Please design the pull for the doors of a black wooden wall cabinet. Two doors meet in the middle, and each has a 4.5 mm hole 20 mm from its meeting edge; the gap between the doors is 2.5 mm, so the two hole centres are 42.5 mm apart. Fingers must get round either pull.

The door is 18 mm thick. One 4.2 x 32 pan-head screw comes through it from inside. In front of the door there is 42 mm before the cabinet exceeds its permitted projection. Opening takes about 5 N, but a child may hang on the pull with 60 N downward. It is handled daily, indoors. Yearly need: 12,000.

Beech, turned from bar and painted, gives a warm, strong pull without a special tool. The grain runs along the axis, so a sideways load bends the wood along its fibres.

At 28 mm across, two neighbouring knobs leave 14.5 mm between them for a fingertip. The height is 24 mm, well inside the 42 mm allowed. A 12 mm neck, 7 mm above the door, lets fingers hook behind the head, and the foot spreads to 16 mm on the door. The profile's corners have 4 mm radii.

The screw enters the knob by 32 - 18 = 14 mm. Its 3 mm pilot is 16 mm deep, so the tip never bottoms, and 8 mm of wood remains above. With 60 N at the very end, the neck sees 60 x 17 = 1,020 N mm, or about 6 MPa, which is modest for beech.

The part in CadQuery (millimetres):

```python
"""Knob."""

import cadquery as cq

KNOB_D, KNOB_H, KNOB_FOOT, KNOB_NECK, KNOB_PILOT_DEEP = 28, 24, 16, 11, 16
KNOB_SCREW = (4.2, 32, 3)

knob = (
    cq.Workplane("XZ")
    .polyline([
        (0, 0),
        (KNOB_FOOT / 2, 0),
        (KNOB_NECK / 2, KNOB_H / 3),
        (KNOB_D / 2, 3 * KNOB_H / 4),
        (KNOB_D / 2, KNOB_H),
        (0, KNOB_H),
    ])
    .close()
    .revolve(360, (0, 0, 0), (0, 1, 0))
    .edges("%CIRCLE and (not <Z)")
    .fillet(4)
    .faces("<Z")
    .workplane(origin=(0, 0, 0))
    .hole(KNOB_SCREW[2], KNOB_PILOT_DEEP)
)

result = knob
```
